We need the seal between a motor's rear shield and the cover over its encoder. Coolant mist and splashes must stay out, and the cover will come off for service.

Datum: the shaft's axis on the shield's flat back, y up. A rim 98.9 mm in diameter and 2.2 mm high stands on that face and centres the cover. The cover's flange has a radius of 54 mm, with a square-shouldered extension at the top, 46 mm wide, to y 57.5. The cover seats metal to metal on four lugs, whose screws lie at radius 58 mm, and leaves a gap of 0.8 mm for the seal. Its recess is 0.2 mm larger than the flange's radius. Quantity: 12,000 a year.

The metal lugs fix the gap at 0.8 mm, so the squeeze depends only on the sheet. I take soft NBR 1 mm thick, which is pressed by 20% however hard the screws are tightened. NBR stands up to oil and coolant.

The shape is flat, so a steel-rule die cuts it from sheet. The hole is 99.5 mm, 0.3 mm clear of the rim all round, and the rim locates the gasket while the cover goes on. The outside stops 0.3 mm inside the flange, at radius 53.7 mm and y 57.2. That leaves a band 3.95 mm wide round the circle and a broader one under the extension.

The screws lie outside the band, so nothing pierces it.

The model, in build123d:

```python
"""Cover gasket."""

from build123d import *

GASKET_T = 1
RIM_D = 98.9
COVER_FLANGE_R = 54
PAD_W = 42
PAD_TOP = 57.5


def outline(points, plane=Plane.XY, radius=0):
    """A polygon on a plane, its corners rounded."""
    with BuildSketch(plane) as sketch:
        with BuildLine():
            Polyline(*points, close=True)
        make_face()
        if radius:
            fillet(sketch.vertices(), radius)
    return sketch.sketch


def panel(plane, u0, u1, v0, v1, radius=0, inset=0):
    """A rectangle on a plane, by its edges."""
    return outline([(u0 + inset, v0 + inset), (u1 - inset, v0 + inset), (u1 - inset, v1 - inset), (u0 + inset, v1 - inset)], plane, radius)


with BuildPart() as gasket:
    with BuildSketch():
        Circle(COVER_FLANGE_R - 0.3)
        add(panel(Plane.XY, -PAD_W / 2 - 2, PAD_W / 2 + 2, 0, PAD_TOP, 1, 0.3))
        Circle(RIM_D / 2 + 0.3, mode=Mode.SUBTRACT)
    extrude(amount=GASKET_T)

result = gasket.part
```
